- In a hollow robot wrist, this part takes torque from a spur gear to a bevel gear in the next body.
- Datum: the point where the two bodies' axes cross, at 35°. Distances run backward along this part's axis.
- Bevel mate: 36 teeth, ratio 1:1, teeth between radii 37.5 and 45 mm.
- Bearing: 80 × 96 × 8 mm, faces at 76 and 84 mm. A 0.3 mm shim ahead of it sets the mesh.
- Spur gear: bore 80 mm, 12 mm wide, centred at 151.8 mm, with two slots for 6 × 4 × 12 mm keys. A fixed wall stands at 160 mm.
- Another sleeve turns round this one: bore 82 mm from 90 to 144 mm, and 99 mm ahead of 72 mm.
- Paint lines pass through; adjoining parts have 75 mm bores.
- Peak torque 60 N m, 700°/s, in grease.
- 300 a year.

Lines inside and a second sleeve outside leave only a thin ring for this part. A 75 mm bore and an 80 mm seat give a 2.5 mm wall, so I make it of case-hardening steel, turned from tube.

The 36 bevel teeth are milled straight onto the front end, between radii 37.5 and 45 mm. A separate gear would have no room for a joint. Behind them an 84 mm shoulder bears on the shim and the bearing, and a groove for a retaining ring lies behind the bearing. The seats are ground after hardening.

Two keyseats at the rear take the spur gear's keys. Their floors leave 1.2 mm of wall, the thinnest section. There the shear stress at 60 N m is about 60,000 / (2 × 4,710 × 1.2) = 5 MPa. Each key's flank bears on 1.17 mm of depth over 12 mm, at about 55 MPa. Rounded ends let a cutter run out, so the whole key length bears.

CAD program (CadQuery, mm):

```python
"""Twist sleeve. The origin is the brief's datum; z points forward, so the brief's distances are negative here."""

import math
import cadquery as cq

OBLIQUE = 35
FIT = 0.04
SLIP, RETAINER = 0.02, (0.7, 2.3, 1)      # play of a slim bearing's ring that is set with retaining compound; groove depth, wall and thickness of its spiral retaining ring
RETAINER_GROOVE = RETAINER[2] + 0.05
BORE_R = 37.5
CASE_FLOOR = -160
CORE_BEARING = (80, 96)
RACE_W = 8
CORE_RACE = -84
SPUR_W = 12
GEAR_6_Z = -157.8
BEVEL_SHIM = 0.3
INNER_TEETH = 36
SEAM_CONE = 90 - OBLIQUE / 2
BEVEL_ANGLE, BEVEL_TIP, BEVEL_PLAY = 25, 0.8, 0.008      # pressure angle; in modules, the stub teeth's addendum and by how much each is thinned


def bevel_module(cone, teeth):
    """The module of a bevel gear, for each mm of distance from its apex."""
    return 2 * math.sin(math.radians(cone)) / teeth


def tip_cone(cone, teeth):
    """Fall of a bevel gear's tips below its apex, for each mm of radius."""
    return 1 / math.tan(math.radians(cone) + BEVEL_TIP * bevel_module(cone, teeth))


def bevel_flank(cone, teeth, height):
    """The spherical involute, at a height in modules over the pitch cone: across the gap and upward, in a section square to that cone 1 mm from the apex."""
    pitch, module = math.radians(cone), bevel_module(cone, teeth)
    base, here = math.asin(math.sin(pitch) * math.cos(math.radians(BEVEL_ANGLE))), pitch + height * module

    def involute(angle):
        return math.acos(math.cos(angle) / math.cos(base)) / math.sin(base) - math.acos(math.tan(base) / math.tan(angle))

    half = (math.pi / 2 + BEVEL_PLAY) / teeth + involute(here) - involute(pitch)
    x, y, z = math.sin(here) * math.cos(half), math.sin(here) * math.sin(half), -math.cos(here)
    along = x * math.sin(pitch) - z * math.cos(pitch)
    return y / along, (x * math.cos(pitch) + z * math.sin(pitch)) / along


def bevel_gap(cone, teeth, distance):
    """The outline of a tooth gap at a distance from the apex: a flank, the round root, the other flank, and the line over them."""
    def flank(share):
        u, v = bevel_flank(cone, teeth, BEVEL_TIP * share)
        return u * distance, v * distance

    right = [flank(share) for share in (1.2, 0.6, 0, -0.5, -1)]
    left = [(-u, v) for u, v in reversed(right)]

    # the root arc runs on from the flank's foot
    (u, v), near = right[-1], flank(-0.99)
    du, dv = u - near[0], v - near[1]
    root = v + u * dv / (math.hypot(du, dv) - du)

    pitch = math.radians(cone)
    normal = cq.Vector(math.sin(pitch), 0, -math.cos(pitch))
    return (
        cq.Workplane(cq.Plane(origin=normal * distance, xDir=(0, 1, 0), normal=normal))
        .spline(right)
        .threePointArc((0, root), left[0])
        .spline(left[1:], includeCurrent=True)
        .close()
        .val()
    )


def bevel_gaps(cone, teeth, r0, r1):
    """The gaps between straight involute bevel teeth from one radius to another, below their apex, which is the origin. Each pair is lapped together after hardening."""
    slant = 1 / math.sin(math.radians(cone))
    gap = cq.Solid.makeLoft([bevel_gap(cone, teeth, distance) for distance in (r0 * slant - 3, r1 * slant + 3)], True)
    return cq.Workplane().newObject(
        [gap.rotate(cq.Vector(0, 0, 0), cq.Vector(0, 0, 1), 360 * (k + 0.5) / teeth) for k in range(teeth)]
    )


KEY = (6, 4, 12)
KEY_TURNS = (0, 180)
TWIST_KEY = (38.7, GEAR_6_Z + SPUR_W / 2)


def twist_sleeve_blank():
    shank, seat, shoulder = (CORE_BEARING[0] - FIT) / 2, (CORE_BEARING[0] - SLIP) / 2, CORE_RACE + RACE_W + BEVEL_SHIM
    end, chamfer = CASE_FLOOR + 0.5, 0.5
    groove = seat - RETAINER[0]
    fall = tip_cone(SEAM_CONE, INNER_TEETH)
    return (
        cq.Workplane("XZ")
        .polyline([
            (BORE_R, end + chamfer),
            (BORE_R + chamfer, end),
            (shank - chamfer, end),
            (shank, end + chamfer),
            (shank, CORE_RACE - RETAINER_GROOVE),
            (groove, CORE_RACE - RETAINER_GROOVE),
            (groove, CORE_RACE),
            (seat, CORE_RACE),
            (seat, shoulder),
            (42, shoulder),
            (42, -28),
            (45, -25),
            (45, -45 * fall),
            (BORE_R, -BORE_R * fall),
        ])
        .close()
        .revolve(360, (0, 0, 0), (0, 1, 0))
    )


sleeve = twist_sleeve_blank().cut(bevel_gaps(SEAM_CONE, INNER_TEETH, BORE_R, 45))

# For two square-ended keys; they bear along their whole length.
keyseat = (
    cq.Workplane("YZ", origin=(TWIST_KEY[0], 0, TWIST_KEY[1]))
    .slot2D(KEY[2] + KEY[0], KEY[0], 90)
    .extrude(KEY[1])
)
for angle in KEY_TURNS:
    sleeve = sleeve.cut(keyseat.rotate((0, 0, 0), (0, 0, 1), angle))

result = sleeve
```
